The press may run only with its side panels on, so a proximity switch watches each panel from inside. Design what holds the switch. Two a press, 120 a year.

The switch is an M12 x 1 barrel, 70 mm long, lying level and square to the panel, with a thin nut 18 mm across flats on each side of your part. Its axis is 42 mm below the underside of a 3 mm steel deck, because the deck's edge lip hangs down 22 mm between. The face must stay 2 mm from the panel, and the switch senses up to 4 mm. Your part's outer side should be 18 mm in from the panel. Allow a 100 N tug on the cable, along the barrel. Spray and hosing are normal.

The switching gap leaves 2 mm in hand, so the holder must not give when the cable is pulled. A flat 304 plate hung from the deck is enough: 40 mm wide, 57 high and 4 thick, cut by laser and welded along its top edge.

A 100 N tug at 42 mm bends it with 39 MPa and moves the switch by about 0.06 mm.

The 12.5 mm hole passes the barrel freely, and the two nuts set the gap along the thread. Below the hole's centre the plate runs on for 15 mm, so the nuts seat fully. There are no folds, so the same piece serves both sides.

CAD program (FreeCAD, mm):

```python
"""Switch bracket."""

import FreeCAD as App
import Part
from FreeCAD import Vector

STOUT = 3
PLATE = 4
TOP_Z = 1480
SWITCH_Z = 1435

x0 = -20
x1 = 20
y0 = -15
y1 = TOP_Z - STOUT - SWITCH_Z
t = PLATE
places = [(0, 0)]
hole = 12.5

result = Part.makeBox(x1 - x0, y1 - y0, t, Vector(x0, y0, 0))
for x, y in places:
    result = result.cut(Part.makeCylinder(hole / 2, t + 2, Vector(x, y, -1)))

Part.show(result)
```
